The stem between a robot and its gripper is a tube with one of these at each end, so 200 are needed a year.

Datum for each: the face it is screwed to.
- Robot end: ISO 9409-1-63-4-M6, that is a 40 H7 centring bore, four M6 on a 63 mm circle at 45°, 135°, 225° and 315°, and a 6 mm pin on that circle at 0°. Two more M6 are at 90° and 270°. Threads are 12 mm deep.
- Gripper end: a plate with the same threads and pin, and a 40.4 mm hole.
- Tube: drawn aluminium, 46 mm outside, 3 mm wall, with two 6 mm cross holes 25 mm from each end.
- Bending and twist up to 229 N m, reversing with every carton.
- Any gripper must go on any robot without fitting work.
- Screws are driven from the tube's side.

Both ends have the same pattern, so one flange serves for both. It is turned from 7075-T6 bar, then drilled and reamed in a jig.

The disc is 76 mm across and 10 mm thick. It uses all six M6 holes, and an M6 x 20 leaves 10 mm in the thread. The heads clear the tube by 3.5 mm. A 39.96 mm pilot, 4 mm long, centres the stem on the robot. The pin's hole is reamed to 6.03 mm, because pilot and pin must enter together on robots that were never matched to this gripper.

The tube is bonded on a 39.6 mm spigot, 50 mm long, with a 0.2 mm glue line. The radius at its root leaves 48 mm for the glue, which carries 3.9 MPa at 229 N m. Cross pins set the two flanges to each other and hold if the glue fails.

The spigot's root is the weak section. With a 4 mm wall, and so a 31.6 mm bore, it would have 3625 mm³, and 229 N m would give 63 MPa. As the load reverses with each carton, the root must not have a sharp corner: that would at least double the stress, to 126 MPa, and 6061-T6 bears only some 97 MPa through endless reversals.

So the root has a 2 mm radius, and the bore is only 20 mm. The section then has 5700 mm³ and carries 40 MPa, which the radius raises about 2.15 times, to 86 MPa. Twist of 229 N m adds 20 MPa of shear, which the radius raises about 1.75 times, to 35 MPa. Acting at once, the two come to √(86² + 3 × 35²) = 105 MPa. That is still too much for 6061-T6, so the flange is turned from 7075-T6 bar, which bears some 159 MPa. The tube's designer is asked to bevel its bore by 2 mm at both ends, to clear the radius, and the gripper's designer to order the rubber plug that shuts the stem there for a 20 mm bore.

The model, in CadQuery:

```python
"""Stem flange, of aluminium 7075-T6."""

import math
import cadquery as cq

CLEAR = {3: 3.4, 4: 4.5, 5: 5.5, 6: 6.6, 8: 9.0, 10: 11.0, 12: 13.5, 16: 17.5}
LEAD = 0.5  # lead-in chamfers
SLIP = 0.02
BOND = 0.2
TUBE_WALL, TUBE_SEAT, SEAT_WALL, CROSS_PIN = 3, 50, 4, (6, 8)  # the tube is bonded on a spigot and pinned flush
TOOL_CIRCLE_R, TOOL_PILOT_R, TOOL_PIN, TOOL_ANGLES = 31.5, 20, 6, (45, 135, 225, 315)  # ISO 9409-1-63-4-M6
STEM_PIN_HOLE = TOOL_PIN + 0.03  # reamed over size, so that pilot and pin of any tool flange go in at once
SPARE_ANGLES = (90, 270)  # two more M6 on the standard's circle, which the stem uses too
STEM_D = 46
STEM_FLANGE_R = 38
STEM_FLANGE = 10
STEM_PILOT = 4
STEM_BORE = 20  # narrower than SEAT_WALL would leave it, since gripper and carton swing on the spigot's root
STEM_ROOT = 2  # radius at that root; the tube's bore must be bevelled to clear it


def circle_of(radius, angles):
    """Places on a circle, at a list of angles."""
    return [(radius * math.cos(math.radians(a)), radius * math.sin(math.radians(a))) for a in angles]


def tube_seat(d, z):
    """The spigot on which a tube is bonded, from its shoulder at z to its bore."""
    seat = d / 2 - TUBE_WALL - BOND
    return [(seat, z), (seat, z + TUBE_SEAT - 1), (seat - 1, z + TUBE_SEAT), (seat - SEAT_WALL, z + TUBE_SEAT)]


def cross_pins(d, z):
    """Two pins in the middle of a seat whose shoulder is at z. They clock the flange while the glue sets, and hold it if the glue should fail."""
    return cq.Workplane("YZ", origin=(0, 0, z + TUBE_SEAT / 2)).circle(CROSS_PIN[0] / 2).extrude(d / 2, both=True)


def stem_flange_section():
    """The spigot's root is a plain corner here, and is rounded in the solid."""
    pilot, ((seat, z), *spigot, _) = TOOL_PILOT_R - SLIP, tube_seat(STEM_D, STEM_FLANGE)
    return [(STEM_BORE / 2, -STEM_PILOT), (pilot - LEAD, -STEM_PILOT), (pilot, LEAD - STEM_PILOT), (pilot, 0), (STEM_FLANGE_R, 0), (STEM_FLANGE_R, z - LEAD),
            (STEM_FLANGE_R - LEAD, z), (seat, z), *spigot, (STEM_BORE / 2, z + TUBE_SEAT)]


seat, z = tube_seat(STEM_D, STEM_FLANGE)[0]
top = cq.Workplane("XY", origin=(0, 0, STEM_FLANGE))

flange = (
    cq.Workplane("XZ")
    .polyline(stem_flange_section())
    .close()
    .revolve(360, (0, 0, 0), (0, 1, 0))
    .edges("%CIRCLE")
    .filter(lambda e: abs(e.radius() - seat) < 1e-3 and abs(e.Center().z - z) < 1e-3)
    .fillet(STEM_ROOT)
    .copyWorkplane(top)
    .pushPoints(circle_of(TOOL_CIRCLE_R, TOOL_ANGLES + SPARE_ANGLES))
    .hole(CLEAR[6], STEM_FLANGE)
    .copyWorkplane(top)
    .pushPoints([(TOOL_CIRCLE_R, 0)])
    .hole(STEM_PIN_HOLE, STEM_FLANGE)
    # through to the bore, so that no air is shut in behind a pin
    .cut(cross_pins(STEM_D, STEM_FLANGE))
)

result = flange
```
